- Grip on the end of a steel hand lever that clamps a lathe's tool post.
- The lever ends in a flat face of 7.5 mm diameter with an M6 stud 14 mm long, of which the first 2 mm are a plain relief.
- An operator pulls sideways with up to 150 N, often with oily fingers, from any side.
- The centre of the grip should lie about 15 mm beyond the lever's end face.
- It must stand cutting oil, coolant and the odd hot chip.
- 3,000 pieces a year, one on each tool post.

Pulls come from any side, so the grip is a ball, 26 mm in diameter, which fits between thumb and two fingers. Bakelite stands oil and hot chips and comes out of the mould with a finished surface; at 3,000 a year a simple mould is worth having.

The ball's centre lies 15 mm from the mounting face. A short neck, 12 mm across at that face, covers the lever's 7.5 mm end and leaves about 3 mm of wall round the thread. It widens by 1° a side towards the ball, so it draws cleanly from a mould that parts at the ball's equator.

The M6 hole is 15 mm deep. The 14 mm stud therefore never bottoms, the faces pull tight, and 12 mm of thread engages, twice its diameter, which a brittle plastic needs. An unscrewing core forms the thread.

The part in CadQuery (millimetres):

```python
"""Knob."""

import math

import cadquery as cq

KNOB_D, KNOB_NECK_D, KNOB_NECK_L = 26, 12.5, 15
THREAD_D = 6
KNOB_HOLE_L = 15

# The neck narrows by 1 degree per side towards its foot
neck_foot_r = KNOB_NECK_D / 2 - KNOB_NECK_L * math.tan(math.radians(1))

neck = (
    cq.Workplane("XZ")
    .polyline(
        [
            (0, 0),
            (neck_foot_r, 0),
            (KNOB_NECK_D / 2, KNOB_NECK_L),
            (0, KNOB_NECK_L),
        ]
    )
    .close()
    .revolve(360, (0, 0), (0, 1))
)
ball = cq.Workplane("XY", origin=(0, 0, KNOB_NECK_L)).sphere(KNOB_D / 2)
thread_hole = cq.Workplane("XY").circle(THREAD_D / 2).extrude(KNOB_HOLE_L)

knob = neck.union(ball).cut(thread_hole)

result = knob
```
